- A pair of these pushes a prosthetic thumb closed, one on each side of a yoke.
- One end turns on a 2 mm bronze trunnion of the drive nut, the other sits on a 2 mm steel pin that turns in the yoke. The centres are 18.5 mm apart.
- Space: yoke and nut are 6 mm wide, in a pocket of 9.4 mm, so each side has 1.7 mm.
- The steel pin has no other hold and must not wander out sideways.
- Push: up to 121 N per link. A blow of 100 N on the back of the thumb's tip reverses it to as much as 360 N of pull.
- Motion: at each grip the pin turns a few tens of degrees in the yoke, and the link swings within 8 degrees on the trunnion; slow, greased, behind a rubber gaiter.
- 600 a year.

The loads are small, so space and wear choose the piece. Each link is a plain bar with round ends, laser cut from 1.5 mm half-hard brass C260. That leaves 0.2 mm of side play in the 1.7 mm space. Brass runs well enough on a greased bronze trunnion at this slow motion.

The bar is 4.6 mm wide. Beside an eye 3.84 mm² remain, so 360 N of pull make 94 MPa. The push presses the eye with 121 N / (2 x 1.5 mm) = 40 MPa, and the blow with 120 MPa. Half-hard C260 yields at about 360 MPa; soft sheet yields near 100 MPa and won't do.

The two eyes differ on purpose. The one on the trunnion is reamed to 2.04 mm and turns. The other is reamed to 1.98 mm and pressed on the steel pin. With a link pressed on each end, the pin can't wander, needs no rings or heads, and turns in the yoke instead, over the yoke's full width.

The part in build123d (millimetres):

```python
"""Thumb link. One eye turns on the nut's trunnion; the other is pressed on the yoke's pin."""

from build123d import *

FUSE_W = 4.6
FUSE_T = 1.5
PIN_D = 2
PIN_PLAY = 0.04
PRESS = 0.02
THUMB_LINK_L = 18.5

with BuildPart() as link:
    with BuildSketch():
        with Locations((THUMB_LINK_L / 2, 0)):
            SlotCenterToCenter(THUMB_LINK_L, FUSE_W)
        Circle((PIN_D + PIN_PLAY) / 2, mode=Mode.SUBTRACT)
        with Locations((THUMB_LINK_L, 0)):
            Circle((PIN_D - PRESS) / 2, mode=Mode.SUBTRACT)
    extrude(amount=FUSE_T / 2, both=True)

result = link.part
```
